- Guides the sliding lower half of a robot's upper arm, which moves 20 mm along two rods.
- Datum: the axis of the servo that drives the slide, at mid-depth of its case; y to the rear, z up.
- Servo: 21 mm wide, front face at y = -17, back at 17, lower end at z = -10.5. An 8 mm boss and hub stand on its front, on the axis.
- Rods: 3 mm, at x = ±8, y = -21. They run dry in bought flanged bushes, 4.5 mm outside and 5 mm long over the flange, which is 7.5 mm across and 0.75 mm thick.
- A flat link swings in front, from y = -25.2 forward.
- Behind the servo a flat spine ends at z = -21, its front face at y = 17. It has clearance holes for M2 at x = ±6, z = -16.
- Load: 0.3 N m of bending with the arm held straight out and 0.1 kg in the hand.
- Four a year.

The rods pass in front of the servo, but the fixing is behind it. So the block is an L: a 10 mm foot under the servo, with 0.5 mm of clearance, and a wall that rises in front. Two bores that must stay parallel call for milling, in 6061.

The wall is 7.3 mm thick and fills the space between servo and link, leaving 0.7 mm to the link, and 0.45 mm at the bushes' flanges. Its rear face lies at y = -17.2, which gives 0.2 mm of play to the servo's front: with none, a case moulded 0.1 mm too deep would keep the foot off the spine. The wall is 22 mm high, with a bush at each end of each bore. Over their flanges the guide is 23.5 mm long, so 0.3 N m presses on its ends with 13 N. A guide of only the foot's 10 mm would more than double that.

A notch 9 mm wide lets the servo's hub through, with 0.5 mm at each side. The foot has a large window to save weight. Behind it stay 6 mm for two M2 threads.

The model, in CadQuery:

```python
"""Arm block. Its foot lies under the crank servo; its wall, between the servo and the link, holds a bush at each end for each rod.
The origin is level with the wall's top, 1 mm above the servo's axis; CRANK_Z, ARM_BLOCK_TOP and ARM_BLOCK_END count from the shoulder instead."""

import cadquery as cq

M2 = 2
LEAD_IN = 0.3
FACE = 17
HOLE_Y = 6
BUSH_WALL = 0.75
BAR_ROOT_R = 3.5
CRANK_Z = -65
ARM_BLOCK_TOP = CRANK_Z + 1
ARM_GUIDE = 22
ARM_FOOT = 10
ARM_FRONT = -24.5
CASE_PLAY = 0.2                              # between the wall and the servo's moulded case
ARM_BLOCK_END, ARM_NOTCH, ARM_WINDOW = ARM_BLOCK_TOP - ARM_GUIDE, (4.5, 5.7), ((-9, 9), (-15, 11))
ARM_ROD_D = 3
ARM_RODS = [(-8, -21), (8, -21)]
ARM_BUSH_D = ARM_ROD_D + 2 * BUSH_WALL
CARRIAGE_HALF = 13
BOTH = (1, -1)


def block(xs, ys, zs):
    """A box between two values on each axis."""
    size = [abs(b - a) for a, b in (xs, ys, zs)]
    return cq.Workplane("XY").box(*size).translate((sum(xs) / 2, sum(ys) / 2, sum(zs) / 2))


def plate(xs, ys, r):
    """A rectangle between two values on each axis; r rounds all its corners."""
    return (
        cq.Sketch()
        .push([(sum(xs) / 2, sum(ys) / 2)])
        .rect(abs(xs[1] - xs[0]), abs(ys[1] - ys[0]))
        .reset()
        .vertices()
        .fillet(r)
    )


BLOCK_HOLES = [(s * HOLE_Y, ARM_BLOCK_END + ARM_FOOT / 2) for s in BOTH]

(notch, deep), (_, (_, window_rear)) = ARM_NOTCH, ARM_WINDOW

arm_block_outline = plate((-CARRIAGE_HALF + 1, CARRIAGE_HALF - 1), (ARM_FRONT, FACE), 1)
bar = (
    cq.Workplane("XY")
    .placeSketch(arm_block_outline)
    .extrude(-ARM_GUIDE)
    .cut(block((-CARRIAGE_HALF, CARRIAGE_HALF), (-FACE - CASE_PLAY, FACE), (ARM_FOOT - ARM_GUIDE, 0)))
    .cut(block((-notch, notch), (ARM_FRONT, -FACE), (-deep, 0)))             # for the horn's hub
)

# reamed through holes with a lead-in at each end
bushes = cq.Workplane("XY").pushPoints(ARM_RODS).circle(ARM_BUSH_D / 2).extrude(-ARM_GUIDE)
bar = (
    bar.cut(bushes)
    .edges("%CIRCLE")
    .edges(cq.selectors.RadiusNthSelector(-1))
    .chamfer(LEAD_IN)
)

# lightening
window = cq.Workplane("XY").placeSketch(plate(*ARM_WINDOW, BAR_ROOT_R)).extrude(-ARM_GUIDE)
bar = bar.cut(window)

screws = (
    cq.Workplane("XZ", origin=(0, FACE, 0))
    .pushPoints([(x, z - ARM_BLOCK_TOP) for x, z in BLOCK_HOLES])
    .circle(M2 / 2)
    .extrude(FACE - window_rear)
)
result = bar.cut(screws)
```
